Two nested springs in a robot's balancer need a front wall to push against, and the rod that compresses them needs its guide held there.

Take the barrel's front end as datum. The barrel measures 280 mm outside and 274 mm inside. The outer spring (216 mm outside, 184 mm inside) must end 3 mm inside the datum and presses with up to 4.6 kN. The inner spring (152 mm outside, 128 mm inside) ends 7 mm inside and presses with 2.8 kN. Both must stay centred as they work. A bronze bush with a 48.08 mm shank is pressed in on the axis from the front. Its 64 mm flange may rest no more than 10 mm ahead of the datum, or the rod's eye would strike it. Make 200 a year, for a dusty hall with splashed coolant.

Everything here is round and shares one axis, so the wall is a turned disc. S355 lets it be welded to the steel barrel.

A 280 mm flange, 6 mm thick, closes the barrel's end, and a 273.6 mm spigot 3 mm deep centres it for welding. The spigot's face is the outer spring's seat. Two steps follow, each 4 mm high: one of 182 mm enters the outer spring, and one of 126 mm enters the inner spring. Each leaves 1 mm a side, so the springs stay centred without gripping.

The steps also thicken the disc toward the middle, from 9 to 17 mm, which gives the bush a 15 mm long seat in the 48 mm bore, between its 1 mm chamfers. The thin outer part is worst loaded at the barrel wall. There the two springs bend it with about 420 N·mm per millimetre, or 6 × 420 / 6² = 70 MPa in the 6 mm flange.

The bush flange rests 6 mm ahead of the datum, inside the 10 mm allowed.

The part in build123d (millimetres):

```python
"""Can head."""

from typing import NamedTuple
from build123d import *

class Seat(NamedTuple):
    """A machined bore with a lead-in; without depth, a spot face."""
    face: Plane
    d: float
    depth: float = 0
    lead: float = 0.8


CENTRE = [(0, 0)]
STOCK = 3  # on cast faces that are machined
CAN_D = 280
CAN_WALL = 3
CAN_SPIGOT = CAN_D - 2 * CAN_WALL - 0.4
CAN_HEAD = [(48, 6, 1), (CAN_D, 6, 2), (CAN_D, 0), (CAN_SPIGOT, 0), (CAN_SPIGOT, -3, 1), (182, -3), (182, -7, 1), (126, -7), (126, -11, 1), (48, -11, 1)]


def chamfered(outline):
    """A turned outline as (radius, height) points, its chamfers cut."""
    points = [Vector(p[0] / 2, p[1]) for p in outline]
    out = []
    for k, (p, given) in enumerate(zip(points, outline)):
        beside = (points[k - 1], points[(k + 1) % len(points)])
        out += [p + (q - p).normalized() * given[2] for q in beside] if len(given) > 2 else [p]
    return [(p.X, p.Y) for p in out]


def polygon(points, on=Plane.XY):
    return on * Face(Wire.make_polygon(points))


def turn(outline, on=Plane.XY, mode=Mode.ADD, arc=360):
    """Revolves a turned outline about the normal of a face."""
    section = polygon(chamfered(outline), Plane(on.origin, x_dir=on.x_dir, z_dir=-on.y_dir))
    revolve(section, Axis(on.origin, on.z_dir), arc, mode=mode)


def cutter(feature):
    d, depth = feature.d, feature.depth
    if isinstance(feature, Seat):
        mouth = d + 2 * feature.lead
        wall = [(d, STOCK + 2), (d, 0)] if not depth else [(mouth + 1, 0.5), (d, -feature.lead), (d, -depth)] if feature.lead else [(d, 0.5), (d, -depth)]
    elif feature.kind == "tapped":
        core, drilled = d - feature.pitch, depth + 2 * feature.pitch
        wall = [(d, 0.5), (d, -depth), (core, -depth), (core, -drilled)] + [(0, -drilled - 0.3 * core)] * (core <= 25)
    elif feature.kind in ("blind", "way"):
        wall = [(d, 0.5), (d, -depth), (0, -depth - (0.3 if feature.kind == "way" else 0.29) * d)]
    else:
        wall = [(d, 0.5), (d, -depth - 0.5 * (feature.kind != "flat"))]
    with BuildPart() as tool:
        turn([(0, wall[0][1]), *wall] + [(0, wall[-1][1])] * bool(wall[-1][0]))
    return tool.part


def machine(*features):
    """Cuts seats and holes."""
    tools = [(feature, cutter(feature)) for feature in features]
    add([feature.face.location * Pos(x, y) * tool for feature, tool in tools for x, y in getattr(feature, "spots", CENTRE)], mode=Mode.SUBTRACT)


def turned(outline, *features):
    with BuildPart() as piece:
        turn(outline)
        if features:
            machine(*features)
    return piece.part


result = turned(CAN_HEAD)
```
